Behind the tanks of a wet bench, a cross beam carries the edges of the decks. It must come out when a rinser is lifted, as the rinser's pipes reach under it. Sizes in mm from the cabinet's front, left face and floor.

- Decks: undersides at 895, meeting at 848 behind the front.
- Spray tees reach back to 830.
- Supports: two cleats, tapped M6, tops at 870, from 20 to 40 and 1330 to 1350 from the left. Above them there is room from 10 to 1350.
- Two 20 mm pipes are laid across from above at 125 (acid) and 345 (water), axes 884 high. A hose fitting, 13 across flats, crosses at 275, 876 high; its hose carries acid.
- The bath probes' cables are tied to a small bridge, welded to the beam's back at 200, 850 high.
- The bath's frame lies on the beam from 11 to 496 and reaches back to 848. It has M5 screws, 841 behind the front, at 95 and 445, reaching 10 below 895.

The load that counts is a leaning hand, 200 N anywhere. Acid drips occur. One each, 12 a year.

A beam that spans 1310 mm in plastic needs depth, but its ends have only 25 mm above the cleats. That gives the shape: a body 80 deep between the cleats, with a tongue 25 deep resting on each.

It is polypropylene, 25 thick, cut by water jet and then drilled. A laser would melt plate this thick, and a router's radius under the tongues would foul the cleats, which are only 0.5 away. Acid drips don't harm it. The front face is 832.5 behind the front, 2.5 clear of the spray tees, and both decks still find a seat on top.

- **Pipe notches:** 20.5 wide and 21 deep, open at the top so that the pipes can be laid in.
- **Hose notch:** 24 wide and 31 deep. It leaves 49 mm of depth, the weakest section: with the hand there, 39 800 N mm / 10 000 mm³ = 4 N/mm².
- **Bath frame:** two M5 threads, 16 deep, set 4 off the beam's middle to meet the screws.
- **Removal:** one countersunk M6 screw through each tongue, with the head below the decks. The acid lines are drained and rinsed first. Then the bath's frame comes off, as it covers the left screw, the pipes are taken out of their notches, the hose is taken off, its fitting, which stands in the hose notch, is screwed out, and the cables are cut free of the beam's back.

CAD program (build123d, mm):

```python
"""Rear bearer. x runs from the cabinet's left face, y up from the decks' undersides (895 above the floor),
and z toward the front from the beam's rear face (857.5 behind the cabinet's front)."""

from build123d import *

WALL = 10
SEAT_GAP = 0.5
LEFT = WALL
DECK_Z, DECK_T, DECK_SEAM_Y, LEDGE = 910, 15, 1360, 20
UNDER_DECK = DECK_Z - DECK_T
BATH_Y = 270
BEARER_X = 241
BEARER_T = 25
BEARER_H = 80
BEARER_SETBACK = 4  # the rear bearer clears the spray tees
TOP_FRAME_HOLES = [(x, y) for x in (-BEARER_X, BEARER_X) for y in (-175, 175)]
CLEAT_Y = (LEFT + WALL + LEDGE / 2, DECK_SEAM_Y - LEDGE)
BEARER_TONGUE = 25
PIPE_D = 20
FILTER_Y = 275
BLEED_Z = 876
BLEED_NOTCH = 24
FILL_Y = (125, 345)
FILL_Z = 884
CLEAR = {3: 3.4, 4: 4.5, 5: 5.5, 6: 6.6, 8: 9}
SUNK_HEAD = 2.24
CUT = Mode.SUBTRACT
LOW = (Align.CENTER, Align.CENTER, Align.MIN)
Y = Vector(0, 1, 0)


def rect(u0, u1, v0, v1, r=0, mode=Mode.ADD):
    """A rectangle between limits, in the open sketch."""
    window(((u0 + u1) / 2, (v0 + v1) / 2), (abs(u1 - u0), abs(v1 - v0)), r, mode=mode)


def window(at, size, r=0, grow=0, mode=CUT):
    """A rectangle about a middle, grown all round, in the open sketch."""
    with Locations(at):
        if r:
            RectangleRounded(size[0] + 2 * grow, size[1] + 2 * grow, r, mode=mode)
        else:
            Rectangle(size[0] + 2 * grow, size[1] + 2 * grow, mode=mode)


def slots(length, width, points, angle=0, mode=CUT):
    with Locations(*points):
        SlotOverall(length, width, rotation=angle, mode=mode)


def drill(d, depth, way, points, mode=CUT):
    """Holes from the points along any direction; pins with Mode.ADD."""
    with Locations(*[Plane(origin=p, z_dir=way) for p in points]):
        Cylinder(d / 2, depth, align=LOW, mode=mode)


def countersink(m, depth, way, points):
    """Seats for ISO 10642 screws."""
    drill(CLEAR[m], depth, way, points)
    with Locations(*[Plane(origin=p, z_dir=way) for p in points]):
        Cone(SUNK_HEAD * m / 2, m / 2, (SUNK_HEAD - 1) * m / 2, align=LOW, mode=CUT)


def fill_notches(y0, z0):
    """Open seats for the fill lines, in a sketch whose origin lies at y0, z0."""
    slots(2 * (PIPE_D + SEAT_GAP), PIPE_D + SEAT_GAP, [(y - y0, FILL_Z + PIPE_D / 2 + SEAT_GAP - z0) for y in FILL_Y], 90)


with BuildPart() as p:
    with BuildSketch():
        rect(LEFT + SEAT_GAP, DECK_SEAM_Y - LEDGE / 2 - SEAT_GAP, -BEARER_TONGUE, 0)
        rect(CLEAT_Y[0] + LEDGE / 2 + SEAT_GAP, CLEAT_Y[1] - LEDGE / 2 - SEAT_GAP, -BEARER_H, 0)
        fill_notches(0, UNDER_DECK)
        slots(2 * (UNDER_DECK - BLEED_Z) + BLEED_NOTCH, BLEED_NOTCH, [(FILTER_Y, 0)], 90)
    extrude(amount=BEARER_T)
    drill(5, 16, -Y, [(BATH_Y + y, 0, BEARER_T / 2 + BEARER_SETBACK) for _, y in TOP_FRAME_HOLES[:2]])
    countersink(6, BEARER_TONGUE, -Y, [(y, 0, BEARER_T / 2) for y in CLEAT_Y])

result = p.part
```
